Two square legs pass through a robot's sloping plastic deck, and dust must be kept from falling through the clearance round them. The legs are 20 mm square, and their axes cross the deck's top face 58 mm either side of the middle. They lean back by 21° from the deck's normal. The deck plate is 2 mm thick, with leg holes 23 mm long and 20.5 mm wide, and is 160 mm wide across the robot; its rear edge is 23 mm behind the leg line, and screw heads begin 33 mm ahead of it. During assembly plate and gasket are lowered together along the legs by 400 mm. There is no water and no load. The workshop needs five a year.

Only dust has to be stopped, so a flat sheet will do, but the edges of its holes must touch the legs all round. I laser-cut it from 3 mm EPDM and glue it to the deck.

Because the legs lean, each takes up 20 / cos 21° + 3 × tan 21° = 22.6 mm of length through the sheet. Holes that clear this, 24 mm long and 20.5 mm wide, would slide down the legs without catching, but leave about 0.7 mm in front and behind and 0.25 mm at each side. Dust falls through that gap: the plate's own holes leave only 0.4 mm and 0.25 mm, so such a gasket would close nothing.

The holes are therefore 20.4 mm long and 19 mm wide, set back 0.6 mm to follow the lean. That is 0.5 mm a side under the leg's slanting section of 21.4 × 20 mm, so the rubber presses lightly all round; soapy water on the legs lets it slide down. As the holes are cut square, the front edge stands 0.1 mm off the leg at the top face, and the rear edge at the underside; both touch it over the rest of the thickness.

The outline is 42 × 156 mm with 10 mm corners. It leaves at least 10 mm of rubber round each hole and ends 2 mm inside the plate's rear edge.

CAD program (CadQuery, mm):

```python
"""Deck gasket."""

from math import cos, radians, tan
import cadquery as cq

SIDES = (1, -1)  # left, right
DECK_SLOPE = 15
GASKET = (42, 156, 3)
MAST_LEAN = 6
THIN = 20
LOWER_Y = 58
SQUEEZE = 0.5  # each edge of a hole presses so far on its leg


def leg_holes(sheet, middle):
    """Tight holes for the leaning legs in a rubber sheet whose middle lies so high over the deck."""
    slant = radians(MAST_LEAN + DECK_SLOPE)
    return (
        sheet.workplane(origin=(0, 0, 0))
        .pushPoints([(-middle * tan(slant), s * LOWER_Y) for s in SIDES])
        .rect(THIN / cos(slant) - 2 * SQUEEZE, THIN - 2 * SQUEEZE)
        .cutThruAll()
    )


# Its holes are smaller than the legs' slanting section, so that the rubber keeps dust out
gasket = cq.Workplane("XY").box(*GASKET, centered=(True, True, False)).edges("|Z").fillet(10)
gasket = leg_holes(gasket.faces(">Z"), GASKET[2] / 2)

result = gasket
```
